This piece links the piston of a robot gripper to its three jaws; 600 a year. Heights count from the floor of the jaw slots, piston down.
- Jaws at 90°, 210° and 330° have T-slots leaning inward at 35° as they rise: 20 mm wide, 6 deep, behind lips 5 thick and 10 apart. The lips' working face meets floor level at radius 34.6. Play 0.06 mm.
- Stroke 23 mm upward. Free space: floor at −2, cover at 37, a round centre 40 across, arms up to 21 wide and 50 long.
- Below: a 30 mm bush from −20.5 to −10.5, a rubber seal above it that reaches up to −4, then the piston's 30 mm seat, bottom at −52, with a 4 mm pin standing 2.5 mm out, 10 mm from the axis at 90°.
- An M12 screw holds the piston, reaches to −9, and must let springs out by 40.5 mm before it parts.
- Pull 11 kN, five million cycles.

Rod and hooks are one piece, so no joint can disturb the jaws' common centre. It is turned from 16MnCr5 bar; the arms and hooks are milled, then case-hardened and ground, because they slide for five million cycles.

The head is 14 mm high. It starts 1 mm below the slot floor and ends 1 mm under the cover. Each hook is 19 mm wide and 5.94 mm thick, which gives the 0.06 mm of play, on a 9 mm web. With an 11 kN pull, each hook takes 3.7 / sin 35° = 6.4 kN, which bends its wings at under 200 MPa even if only half their height bears.

The rod is 51 mm long and 29.97 mm thick, for a close fit in the bush. A tapered end lets it enter the seal unhurt, and a relief under the head gives the grinding wheel room. The thread is 48 mm deep, so the screw can engage 43 mm and still hold when the springs go slack. A countersunk 4 mm hole takes the pin.

The part in FreeCAD (millimetres):

```python
"""Wedge hook. z = 0 is the head's underside, 1 mm below the slot floor when the jaws are closed."""

from math import radians, tan

import FreeCAD as App
import Part
from FreeCAD import Vector

JAWS = (90, 210, 330)  # directions of the jaws
GAP = 0.3  # chamfer at the thread's mouth
RUN_OUT = 4  # drilled beyond a blind thread
POINT_SLOPE = tan(radians(20))  # of a 140 degree drill
WEDGE_ANGLE, TRAVEL = 35, 23  # slope from the axis, piston travel
ROD_D = 30
ROD_PLAY = 0.03
LEAD_IN, LEAD_DROP = 2.5, 0.8  # ramp that the rod's seal passes
HOUSING_H = 100
BORE_H = 42
SLOT_DEPTH = 37
FLOOR_Z = HOUSING_H - SLOT_DEPTH
ROOT_FILLET = 0.5  # inside corners of the hardened pieces
SLOPE_FOOT_R, LIP_T, HOOK_T = 28.5, 5, 6  # slanted inner face and T-slot, which stays under the cover when open
HOOK_W, WEB_W = 19, 9
HOOK_ROOM, HOOK_PLAY = 1, 0.06  # in the T-slot, sideways and between the working faces
WEDGE_D, WEDGE_H, WEDGE_FILLET = 80, 14, 31
WEDGE_SUNK = 1  # underside below the slot's floor when closed
NECK_D, NECK_W, NECK_FILLET = 29.4, 2.5, 1  # grinding relief
ROD_M, ROD_THREAD = 12, 48  # so long that the piston screw takes up the springs' whole preload
INDEX_D = 4
INDEX_AT = (0, 10)
INDEX_MOUTH_D, INDEX_HOLE_DEPTH = 5.3, 3.5  # in the rod, which grips the pin too, so that the spring pockets stay in line
PISTON_H = BORE_H - TRAVEL
ROD_SEAT = 8
WEDGE_Z = FLOOR_Z - WEDGE_SUNK
ROD_L = WEDGE_Z - PISTON_H + ROD_SEAT
TAP_DRILL = 10.2
Z_AXIS = (Vector(0, 0, 0), Vector(0, 0, 1))


def turned(points):
    """Solid of revolution about the z axis, from the (radius, z) corners of its half section."""
    corners = [Vector(r, 0, z) for r, z in points]
    return Part.Face(Part.makePolygon(corners + corners[:1])).revolve(*Z_AXIS, 360)


def edges_within(shape, box):
    """Edges that lie wholly inside the box."""
    return [edge for edge in shape.Edges if box.isInside(edge.BoundBox)]


arm = Part.makeBox(WEDGE_D, HOOK_W, WEDGE_H, Vector(0, -HOOK_W / 2, 0))
arms = [arm.rotated(*Z_AXIS, angle) for angle in JAWS]
wedge = arms[0].multiFuse(arms[1:]).removeSplitter()
middle = App.BoundBox(-HOOK_W, -HOOK_W, -1, HOOK_W, HOOK_W, WEDGE_H + 1)
wedge = wedge.makeFillet(WEDGE_FILLET, edges_within(wedge, middle))
wedge = wedge.common(Part.makeCylinder(WEDGE_D / 2, WEDGE_H))

# each arm gets a slanted back and two grooves for the jaw's lips
back = Part.makeBox(
    WEDGE_H, 2 * HOOK_W, 4 * WEDGE_H, Vector(LIP_T + HOOK_T - HOOK_PLAY / 2, -HOOK_W, -2 * WEDGE_H)
)
groove_x = LIP_T + HOOK_PLAY / 2 - (LIP_T + HOOK_ROOM)
tools = [back]
for y in (-WEB_W, WEB_W):
    groove = Part.makeBox(
        LIP_T + HOOK_ROOM, WEB_W, 4 * WEDGE_H, Vector(groove_x, y - WEB_W / 2, -2 * WEDGE_H)
    )
    upright = [edge for edge in groove.Edges if edge.BoundBox.ZLength > WEDGE_H]
    tools.append(groove.makeFillet(ROOT_FILLET, upright))
for tool in tools:
    tool = tool.rotated(Vector(0, 0, 0), Vector(0, 1, 0), -WEDGE_ANGLE)
    tool = tool.translated(Vector(SLOPE_FOOT_R, 0, WEDGE_SUNK))
    for angle in JAWS:
        wedge = wedge.cut(tool.rotated(*Z_AXIS, angle))

# rod, with a relief at the shoulder and a lead-in for its seal
rod_r = (ROD_D - ROD_PLAY) / 2
rod = turned([
    (0, 0), (0, -ROD_L), (rod_r - LEAD_DROP, -ROD_L), (rod_r, LEAD_IN - ROD_L), (rod_r, -NECK_W),
    (NECK_D / 2, -NECK_W / 2), (NECK_D / 2, 0),
])
wedge = wedge.fuse(rod).removeSplitter()
shoulder = App.BoundBox(-ROD_D / 2, -ROD_D / 2, -NECK_FILLET, ROD_D / 2, ROD_D / 2, NECK_FILLET)
wedge = wedge.makeFillet(NECK_FILLET, edges_within(wedge, shoulder))

# blind thread: chamfer, thread, run-out and the drill's point
core, end = TAP_DRILL / 2, ROD_THREAD + RUN_OUT
thread = turned([
    (0, 0), (0, end + core * POINT_SLOPE), (core, end), (core, ROD_THREAD + RUN_OUT / 2),
    (ROD_M / 2, ROD_THREAD), (ROD_M / 2, GAP), (ROD_M / 2 + GAP, 0),
]).translated(Vector(0, 0, -ROD_L))
wedge = wedge.cut(thread)

index_at = Vector(*INDEX_AT, -ROD_L)
index_hole = Part.makeCylinder(INDEX_D / 2, INDEX_HOLE_DEPTH, index_at)
index_mouth = Part.makeCone(INDEX_MOUTH_D / 2, 0, INDEX_MOUTH_D / 2, index_at)
wedge = wedge.cut(index_hole.fuse(index_mouth))

result = wedge.removeSplitter()
Part.show(result)
```
